Hold a walker's battery down on its steel deck, and carry a small reserve pack above it. The datum is the middle of the battery's foot. The battery is 78 mm wide, 94 mm long and 94 mm high and weighs 1.25 kg; a strip of rubber on its top is squeezed to 2 mm. The deck has M4 threads 59 mm ahead of and behind the datum, both 11 mm outboard. The reserve pack, 60 x 60 x 32 mm and 0.23 kg, has two ears with 4.5 mm holes, 74 mm apart along the battery's length. Van rides shake it all at up to 5 g. Both packs must come out with simple tools. The need is 20 a year.

At 5 g the two packs pull with 1.48 × 49 = 73 N, which thin sheet holds easily. What counts is that the battery can't creep in any direction. A bridge, laser-cut from 1.52 mm mild steel and bent, does this in one piece with no tooling.

The bridge is 30 mm wide. Its legs stand 0.5 mm clear of the battery's ends and stop it lengthways. The inside height is 96 mm, battery plus squeezed rubber, so tightening the feet sets the pressure by itself. Each foot has a 4.5 mm hole over its thread.

The threads lie 11 mm off the battery's middle, so the bridge does too. Two tabs, 20 mm wide, make up for that: they reach unequally far out and fold about 11 mm down the battery's sides. Two 4 mm holes, 74 mm apart, take clinch studs for the reserve pack, which then comes off with two nuts before the bridge does.

The part in build123d (millimetres):

```python
"""Battery strap.

The origin lies on the deck midway between the two threads, 11 mm outboard of the middle of the battery's foot.
x points inboard, y to the rear and z up. BATTERY_AT and STRAP_X are places on the whole walker.
"""

from math import radians, sin, tan
from build123d import *

SIDES = (1, -1)
CLEAR = {3: 3.4, 4: 4.5, 5: 5.5, 6: 6.6, 8: 9}
BATTERY, BATTERY_AT = (78, 94, 94), (-113, -356)
STRAP_T, STRAP_W, STRAP_X, STRAP_FOOT = 1.52, 30, -124, 17.5
BATTERY_PAD = (STRAP_W, 86, 2)
STRAP_H = BATTERY[2] + BATTERY_PAD[2]
RESERVE_STUDS = [(0, 37), (0, -37)]
STUD_D = 4
SIDE = Plane.YZ  # sketch in y and z, extrude along x
FRONT = Plane(origin=(0, 0, 0), x_dir=(1, 0, 0), z_dir=(0, -1, 0))  # sketch in x and z, extrude along -y
LOW = (Align.CENTER, Align.CENTER, Align.MIN)
CUT = Mode.SUBTRACT
ORIGIN = [(0, 0)]


def both_halves(corners):
    return [*corners, *[(-c[0], *c[1:]) for c in reversed(corners)]]


def corner_arc(before, at, after, r):
    """Start, middle and end of the arc of radius r that rounds a corner."""
    u, v = (before - at).normalized(), (after - at).normalized()
    half = radians(u.get_angle(v)) / 2
    return at + u * (r / tan(half)), at + (u + v).normalized() * (r / sin(half) - r), at + v * (r / tan(half))


def joined(arcs):
    edges = []
    for arc, following in zip(arcs, arcs[1:] + arcs[:1]):
        if len(arc) == 3:
            edges.append(Edge.make_three_point_arc(*arc))
        if (following[0] - arc[-1]).length > 1e-6:
            edges.append(Edge.make_line(arc[-1], following[0]))
    return Face(Wire(edges))


def outline(corners):
    """A face through corners (x, y) or (x, y, radius)."""
    at = [Vector(c[0], c[1]) for c in corners]
    return joined([corner_arc(at[k - 1], at[k], at[(k + 1) % len(at)], c[2]) if len(c) > 2 and c[2] else (at[k],) for k, c in enumerate(corners)])


def prism(face, z0, z1, plane=Plane.XY, mode=Mode.ADD):
    return extrude(plane.offset(min(z0, z1)) * face, abs(z1 - z0), dir=plane.z_dir, mode=mode)


def rounds(d, z0, z1, spots=ORIGIN, plane=Plane.XY, mode=Mode.ADD):
    with Locations(*[plane.location * Pos(x, y, min(z0, z1)) for x, y in spots]):
        Cylinder(d / 2, abs(z1 - z0), align=LOW, mode=mode)


def holes(d, z0, z1, spots=ORIGIN, plane=Plane.XY):
    rounds(d, z0, z1, spots, plane, CUT)


def folded(path, t, r):
    """The edge of a sheet t thick whose middle runs through the points, bent at inside radius r."""
    at, sides = [Vector(p) for p in path], []
    for side in (1, -1):
        row = []
        for k, p in enumerate(at):
            u = (p - at[k - 1]).normalized() if k else (at[1] - p).normalized()
            v = (at[k + 1] - p).normalized() if k < len(at) - 1 else u
            q = p + Vector(-(u + v).Y, (u + v).X) * (side * t / 2 / (1 + u.dot(v)))
            row.append((q.X, q.Y, 0 if k in (0, len(at) - 1) else r + t * (u.cross(v).Z * side < 0)))
        sides += row[::side]
    return outline(sides)


STRAP_SCREWS = [(STRAP_X, BATTERY_AT[1] + s * (BATTERY[1] / 2 + STRAP_FOOT - 5.5)) for s in SIDES]
STRAP_R = 1.6
STRAP_PATH = both_halves([(BATTERY[1] / 2 + STRAP_FOOT, STRAP_T / 2), (BATTERY[1] / 2 + STRAP_T / 2 + 0.5, STRAP_T / 2), (BATTERY[1] / 2 + STRAP_T / 2 + 0.5, STRAP_H + STRAP_T / 2)])
STRAP_TAB_W, STRAP_TAB_L = 20, 14
STRAP_TABS = [(BATTERY_AT[0] - STRAP_X + x, z) for x, z in both_halves([(BATTERY[0] / 2 + STRAP_T / 2 + 0.5, STRAP_H + STRAP_T / 2 - down) for down in (STRAP_TAB_L, 0)])]

with BuildPart() as p:
    prism(folded(STRAP_PATH, STRAP_T, STRAP_R), -STRAP_W / 2, STRAP_W / 2, SIDE)
    prism(folded(STRAP_TABS, STRAP_T, STRAP_R), -STRAP_TAB_W / 2, STRAP_TAB_W / 2, FRONT)
    holes(CLEAR[4], 0, STRAP_T, [(0, y - BATTERY_AT[1]) for x, y in STRAP_SCREWS])
    holes(STUD_D, STRAP_H, STRAP_H + STRAP_T, RESERVE_STUDS)

result = p.part
```
